Two steel tubes run across the inside of a carrier's hull and tie its left and right track units together. Design the piece that joins each tube end to the hull wall.

Take the tube's axis as datum. The tube is 60 mm wide and 40 mm high with a 3 mm wall, and ends square. The hull wall is 3 mm steel, flat, at right angles to the tube. Four M12 bolts pass from inside through your piece and the wall into the track frame, 96 mm apart lengthwise and 60 mm in height, centred on the tube. Their washers are 24 mm across.

The wheels push up 102 mm outside the wall. Reckon with 2.5 kN and 250 N m at each joint. It is dry inside the hull. We need 600 a year.

A flat plate does this: it closes the tube's end and doubles the thin wall under the bolt heads. I cut it from 5 mm S235 by laser, weld it to tube and wall, and coat it with the hull. Wall and plate together put 8 mm of steel under each washer.

The 250 N m pulls on one pair of bolts, 60 mm from the other: 250 / 0.06 / 2 = 2.1 kN each, little for M12.

The outline follows from the washers. The holes stand 14 mm in from each edge, so a 24 mm washer keeps 2 mm of plate outside it, and the plate becomes 124 x 88 mm. Towards the tube over 8 mm stays free between washer and the tube's nearest corner, for the weld. Holes are 13.5 mm and corners are rounded by 8 mm.

The model, in build123d:

```python
"""Tube flange. Ends a cross tube, and backs the wall under the frame bolts."""

from build123d import *

CLEAR = {3: 3.4, 4: 4.5, 5: 5.5, 6: 6.6, 8: 9, 10: 11, 12: 13.5, 16: 17.5, 20: 22}  # ISO 273 clearance holes
FLANGE_L = 124
FLANGE_H = 88
FLANGE_BOLTS = (96, 60)
DOUBLER_T = 5

with BuildPart() as flange:
    with BuildSketch():
        RectangleRounded(FLANGE_L, FLANGE_H, 8)
        with GridLocations(*FLANGE_BOLTS, 2, 2):
            Circle(CLEAR[12] / 2, mode=Mode.SUBTRACT)
    extrude(amount=DOUBLER_T)

result = flange.part
```
